A humanoid's left thigh has two upright walls between hip pivot and knee. This is the rear one. Positions in mm: x outward from the robot's midline, y rearward, z above the floor.

- Hip pivot: bush, 12 outside, at x 110, z 920. Peak load 8.1 kN, along the thigh.
- Hip-roll module: axis x 88, z 745; mounting face y 17; 65 pilot; eight M4 on a 75 circle, one 2.5° inboard of straight up. A crank sweeps behind y 25.
- Seat below: top at z 601; M4 screws from underneath at x 46.5 and 129.5, y 20.5.
- Another module's cap, 66 across, centred on x 88, y 0, rises to z 614.
- Tie to the front wall: M5 screws at x 111, z 808 and 854; 4 mm dowel between them at z 831.
- Cover screws, M3: (88, 690), (88, 799), (100, 868).
- 30 a year.

The wall has to carry 8.1 kN from the hip pivot to the module and fit in the 8 mm between mounting face and crank. I make it 7 mm thick, which leaves 1 mm of air and 2.8 mm of metal under the module's sunk screw heads.

It is milled from 7075-T6 plate in two set-ups; the threads under its feet follow. The outline runs straight from a 32 mm eye at the hip to an 88 mm ring round the module, then to the feet. At the eye, 20 × 7 mm remains beside the bush: 8,100 / 140 = 58 MPa.

The lower module's cap rises through the plane of the wall. A notch 71 mm wide and 15 mm high clears it and leaves two 11 mm feet, tapped M4 from below. Above a cross-bar of 11 mm, a 75 × 55 mm window takes out weight. The dowel hole fixes one point of the wall to its tie, and the module's pilot keeps the wall from turning about the dowel, so that the bushes in both walls line up.

CAD program (CadQuery, mm):

```python
"""Left thigh rear plate."""

import math
import cadquery as cq

CLEAR = {4: 4.5, 5: 5.5}
SINK = {4: 7.5}
SUNK = 0.2  # a sunk head lies this far under the face
LEAD = 0.5  # lead-in chamfers

# The large joint module
D = 85  # outside
PLATE = 7  # thickness of the ring that it is bolted into
GEAR = 25  # lengths of gear and motor housing, and the cap's flange
MOTOR = 24
FLANGE = 3
PILOT = 65  # mounting: pilot, bolt circle, thread, screws in front
PCD = 75
SCREW = 4
COUNT = 8
FACE = -PLATE - 1  # mounting face
SEAT = FACE - GEAR - MOTOR - FLANGE  # rear mounting face
RING = D / 2 + 0.5  # radius of a mounting ring

LEG_X = 88
KNEE_Z = 480
HIP_X = 110
HIP_Z = 920
BUSH = 12
DOWEL = 4
HIP_EYE = 16
BRIDGE_X = 111
BRIDGE_Z = 831
BRIDGE_SCREWS = (-23, 23)
EAR_Y = 25
DRIVE_Z = 745
DRIVE_ANGLE = 25
FOOT = 41.5  # feet of the rear thigh plate
THIGH_BACK_POSTS = [(LEG_X, 690), (LEG_X, 799), (100, 868)]

THIGH_REAR_Y = EAR_Y + FACE + PLATE
THIGH_FRONT_Y = THIGH_REAR_Y - PLATE
THIGH_FOOT_Z = KNEE_Z + 54 - SEAT + PLATE
NOTCH = THIGH_FOOT_Z + 15
BRIDGE_HOLES = [(BRIDGE_X, BRIDGE_Z + z) for z in BRIDGE_SCREWS]


def outline(workplane, *rounds):
    """A wire that runs anticlockwise round circles (x, y, radius), as a belt does; a radius of 0 is a corner."""
    normals = [
        math.degrees(math.atan2(b[1] - a[1], b[0] - a[0]) - math.acos((a[2] - b[2]) / math.dist(a[:2], b[:2])))
        for a, b in zip(rounds, rounds[1:] + rounds[:1])
    ]

    def on(c, angle):
        return c[0] + c[2] * math.cos(math.radians(angle)), c[1] + c[2] * math.sin(math.radians(angle))

    wire = workplane.moveTo(*on(rounds[0], normals[-1]))
    for k, c in enumerate(rounds):
        come, go = normals[k - 1], normals[k]
        if c[2]:
            wire = wire.threePointArc(on(c, come + (go - come) % 360 / 2), on(c, go))
        if k < len(rounds) - 1:
            wire = wire.lineTo(*on(rounds[k + 1], go))
    return wire.close()


def window(half_width, z0, z1, radius):
    """A cutter through the plate with round corners, centred on the leg."""
    return (
        cq.Workplane("XZ", origin=(LEG_X, THIGH_REAR_Y, (z0 + z1) / 2))
        .rect(2 * half_width, z1 - z0)
        .extrude(PLATE)
        .edges("|Y")
        .fillet(radius)
    )


def blind_thread(m, pitch, depth):
    """A tapped hole, upward from the origin, with the tap drill's run-out and point."""
    core, drilled = m - pitch, depth + 2 * pitch
    return (
        cq.Workplane("XZ")
        .polyline([(0, 0), (m / 2, 0), (m / 2, depth), (core / 2, depth), (core / 2, drilled), (0, drilled + 0.3 * core)])
        .close()
        .revolve(360, (0, 0, 0), (0, 1, 0))
    )


# A plate from the hip's eye past the roll module to two feet on the seat
part = outline(
    cq.Workplane("XZ", origin=(0, THIGH_REAR_Y, 0)),
    (LEG_X - FOOT - 5, THIGH_FOOT_Z, 0),
    (LEG_X + FOOT + 5, THIGH_FOOT_Z, 0),
    (LEG_X, DRIVE_Z, RING + 1),
    (HIP_X, HIP_Z, HIP_EYE),
    (LEG_X, DRIVE_Z, RING + 1),
).extrude(PLATE)
part = part.cut(window(FOOT - 6, THIGH_FOOT_Z - 10, NOTCH, 5))
part = part.cut(window(FOOT - 4, NOTCH + 11, 682, 8))

front = cq.Workplane("XZ", origin=(0, THIGH_FRONT_Y, 0))
part = part.copyWorkplane(front).pushPoints(BRIDGE_HOLES).hole(CLEAR[5])
part = part.copyWorkplane(front).pushPoints([(BRIDGE_X, BRIDGE_Z)]).hole(DOWEL)

rear = cq.Workplane("ZX", origin=(0, THIGH_REAR_Y, 0))
part = part.copyWorkplane(rear).pushPoints([(HIP_Z, HIP_X)]).cskHole(BUSH, BUSH + 2 * LEAD, 90)

thread = blind_thread(4, 0.7, 9.5)
for s in (1, -1):
    part = part.cut(thread.translate((LEG_X + s * FOOT, THIGH_REAR_Y - PLATE / 2, THIGH_FOOT_Z)))

# Pilot bore and sunk screw holes in the ring that the module is bolted to by its gear
part = part.copyWorkplane(front).pushPoints([(LEG_X, DRIVE_Z)]).cskHole(PILOT, PILOT + 2 * LEAD, 90)

turn = math.radians(DRIVE_ANGLE)
drive = cq.Workplane(
    cq.Plane(origin=(LEG_X, THIGH_REAR_Y, DRIVE_Z), xDir=(-math.sin(turn), 0, math.cos(turn)), normal=(0, 1, 0))
)
part = (
    part.copyWorkplane(drive)
    .polarArray(PCD / 2, 180 / COUNT, 360, COUNT)
    .cboreHole(CLEAR[SCREW], SINK[SCREW], SCREW + SUNK)
)

part = part.copyWorkplane(front).pushPoints(THIGH_BACK_POSTS).hole(3)

result = part
```
